Two ball bearings carry each wheel shaft of a skid-steered carrier, and something must hold their inner rings apart while a nut on the shaft clamps them.

- Bearings: 6207, sealed. The facing sides of the inner rings are 73 mm apart.
- Inner ring: bore 35, corner chamfer 1, shoulder diameter 47; the seals begin outside that.
- Shaft between the bearings: 35.01 at most.
- The housing round it has a 72 bore.
- Skidding pushes the wheel sideways with up to 2.6 kN, and the clamped stack must not open.
- It runs with the shaft at up to 61 rpm, behind seals.
- Needed: 1,200 a year.

A plain sleeve does this job. I turn it from S235 so that both ends come out flat and parallel; a skewed end would tilt the rings it clamps.

The length is 73, set by the rings. The bore is 35.2, which slides over the shaft without locating on it. The outside is 42, well under the ring's 47 shoulder, so the sleeve never touches a seal.

The end faces are the weakest place, because the ring's chamfer and the sleeve's own 0.5 chamfers leave contact only from 37 to 41. That is 245 mm², which yields at 245 x 235 = 58 kN. The nut can therefore clamp far above the 2.6 kN side force.

CAD program (build123d, mm):

```python
"""Bearing spacer."""

from build123d import *

BEARING = (35, 72, 17)  # 6207
SEAT_D = 35
SPROCKET_X, AXLE_SPROCKET_L, INNER_BEARING_X, BEARING_SPAN = 192, 37, 236, 90
SPACER_D = 42


def outline(points):
    """A face through the corners, facing +Z whichever way they run."""
    turn = sum(a[0] * b[1] - a[1] * b[0] for a, b in zip(points, [*points[1:], points[0]]))
    return Face(Wire.make_polygon([(p[0], p[1], 0) for p in (points if turn > 0 else points[::-1])]))


def turned(points):
    with BuildPart() as piece:
        revolve(Plane.XZ * outline(points), Axis.Z)
    return piece.part


def bore(diameter, length, lead=0.8):
    """A plain bore with a lead-in at each end, from its far end back."""
    return [(diameter / 2 + lead, length), (diameter / 2, length - lead), (diameter / 2, lead), (diameter / 2 + lead, 0)]


SPACERS = {"bearing": (BEARING[0] + 0.2, BEARING_SPAN - BEARING[2]), "sprocket": (SEAT_D + 0.2, INNER_BEARING_X - SPROCKET_X - AXLE_SPROCKET_L)}  # bore, length


def spacer_outside(length):
    return [(SPACER_D / 2 - 0.5, 0), (SPACER_D / 2, 0.5), (SPACER_D / 2, length - 0.5), (SPACER_D / 2 - 0.5, length)]


def spacer(diameter, length):
    return turned(spacer_outside(length) + bore(diameter, length, 0.5))


result = spacer(*SPACERS['bearing'])
```
